- One of two rails, front and rear, that carry a chest of drawers on its legs. It is seen as natural wood.
- Datum: middle of the length, outer edge, underside. The chest is 900 mm wide.
- Two short rails meet the inner edge, 70 mm from the outer edge. Each ends in a tongue 54 mm wide, 54 mm long and 7.5 mm thick, flush with the top, from 380 to 434 mm off the middle, with 6 mm radii on its end corners and a 6 mm fillet where its outer side meets the short rail's shoulder.
- A leg, 60 mm square at the top, sits flush under each outer corner. Its M8 bolt is 32 mm from both outer faces, its 6 mm dowel 13 mm from both.
- An 18 mm side board stands on each end, flush outside. A 4.5 mm screw enters it from below, 35 mm from the outer edge.
- A dragged foot puts 30 N m into a corner.
- Thickness: up to 20 mm.
- 3,000 a year, from a small joinery.

The rail is seen, and it takes bolts and a twisting load at its corners, so it is ash with the grain along its length, planed to 70 x 15 mm, routed and varnished.

Each short rail drops into a pocket in the top face, half the thickness deep. The pocket is 54.1 mm wide, so the 0.1 mm of play fixes the spacing of the short rails, and it has 0.5 mm to spare at the tip. It stops 15.5 mm from the outer edge, which hides the lap from outside.

The 6 mm pocket corners suit a router cutter and the tongue. They also leave about 3 mm of wood beside the leg's dowel hole, where a square corner would leave under 1 mm.

The bolt passes through the pocket floor, so tightening the leg also clamps the joint. The side screw is countersunk from below to keep the underside flat. The outer edges and ends are eased by 2 mm.

The model, in FreeCAD:

```python
"""Long base rail."""

import math

import FreeCAD as App
import Part
from FreeCAD import Vector

WIDTH = 900
BOARD, EASE = 18, 2
FRAME_T = 15
FRAME_W = 70
LAP_L, LAP_W, LAP_R = 54, 54, 6  # stopped half lap at each corner, clamped by the leg's bolt
LAP_PLAY, LAP_END = 0.1, 0.5  # in its width and at its tip
LEG_BOLT, LEG_DOWEL = 32, 13  # from both outer faces
LEG_BOLT_D = 9
DOWEL_D = 6
DOWEL_IN_FACE = 12
SCREW = 4.5
LAP_X, LAP_T = WIDTH / 2 - FRAME_W + LAP_W / 2, FRAME_T / 2
SIDE_SCREW_Y = FRAME_W / 2  # ties the long rails to the sides above the legs
HANDS = -1, 1

rail = Part.makeBox(WIDTH, FRAME_W, FRAME_T, Vector(-WIDTH / 2, 0, 0))
rail = rail.makeFillet(EASE, [e for e in rail.Edges if e.CenterOfMass.y < FRAME_W - 1])

# lap pocket, open at the back, with its outer mouth corner rounded
x0 = LAP_X - (LAP_W + LAP_PLAY) / 2
x1 = LAP_X + (LAP_W + LAP_PLAY) / 2
y0 = FRAME_W - LAP_L - LAP_END
s = LAP_R * (1 - math.sqrt(0.5))  # from a sharp corner to the middle of its arc, in x and y
z = FRAME_T - LAP_T
a = Vector(x0, FRAME_W, z)
b = Vector(x0, y0 + LAP_R, z)
c = Vector(x0 + LAP_R, y0, z)
d = Vector(x1 - LAP_R, y0, z)
e = Vector(x1, y0 + LAP_R, z)
f = Vector(x1, FRAME_W - LAP_R, z)
g = Vector(x1 + LAP_R, FRAME_W, z)
outline = [
    Part.LineSegment(a, b),
    Part.Arc(b, Vector(x0 + s, y0 + s, z), c),
    Part.LineSegment(c, d),
    Part.Arc(d, Vector(x1 - s, y0 + s, z), e),
    Part.LineSegment(e, f),
    Part.Arc(f, Vector(x1 + s, FRAME_W - s, z), g),
    Part.LineSegment(g, a),
]
wire = Part.Wire([curve.toShape() for curve in outline])
pocket = Part.Face(wire).extrude(Vector(0, 0, LAP_T))
rail = rail.cut(pocket).cut(pocket.mirror(Vector(0, 0, 0), Vector(1, 0, 0)))

# leg bolt holes
for h in HANDS:
    pos = Vector(h * (WIDTH / 2 - LEG_BOLT), LEG_BOLT, 0)
    rail = rail.cut(Part.makeCylinder(LEG_BOLT_D / 2, FRAME_T, pos))

# dowel holes
for h in HANDS:
    pos = Vector(h * (WIDTH / 2 - LEG_DOWEL), LEG_DOWEL, 0)
    rail = rail.cut(Part.makeCylinder(DOWEL_D / 2, DOWEL_IN_FACE, pos))

# countersunk screw holes
for h in HANDS:
    pos = Vector(h * (WIDTH - BOARD) / 2, SIDE_SCREW_Y, 0)
    rail = rail.cut(Part.makeCylinder((SCREW + 0.5) / 2, FRAME_T, pos))
    rail = rail.cut(Part.makeCone(SCREW, 0, SCREW, pos))

result = rail
Part.show(result)
```
